A mower's bumper is a steel box section, 25 mm deep from front to back with 2.5 mm walls, and M10 bolts pass through that depth into the frame at 30 N m. We need 1,600 a year of a part that carries each bolt's clamping force from its washer, 20 mm across and lying on the front face, to the inside of the rear wall, so that the box isn't squeezed flat. It goes in from the front through an opening that will be cut to suit, which the washer must still cover, and it lives in rain and mud.

At 30 N m an M10 bolt pulls with roughly 30 / (0.2 × 0.010) = 15 kN. Walls of 2.5 mm would cave in under that, and the bolt would then work loose.

A plain length of S355 tube is enough, sawn to size and zinc-plated. An 11 mm bore clears the bolt. With 16 mm outside, the section is 106 mm², so it carries 15,000 / 106 = 141 MPa, well under the steel's 355. The 20 mm washer still reaches 2 mm past it all round.

The length is 22.5 mm: the full depth of the box less the rear wall. One end stands on the rear wall's inner face, and the other ends flush with the front face, where the washer bears on it.

CAD program (build123d, mm):

```python
"""Crush tube. Carries a bumper bolt's pull to the bumper's rear wall"""

from functools import cache
from build123d import *

CUT = Mode.SUBTRACT
BUMPER_D = 25
BUMPER_WALL = 2.5
CRUSH_D = 16


def rounds(d, z0, z1, at=((0, 0),), plane=Plane.XY, mode=Mode.ADD):
    """Cylinders from z0 to z1 over points of a plane."""
    with Locations(*[plane.location * Pos(*p, (z0 + z1) / 2) for p in at]):
        Cylinder(d / 2, abs(z1 - z0), mode=mode)


def holes(d, z0, z1, at=((0, 0),), plane=Plane.XY):
    rounds(d, z0, z1, at, plane, CUT)


@cache
def ring(bore, d, length):
    with BuildPart() as part:
        rounds(d, 0, length)
        holes(bore, 0, length)
    return part.part


result = ring(11, CRUSH_D, BUMPER_D - BUMPER_WALL)
```
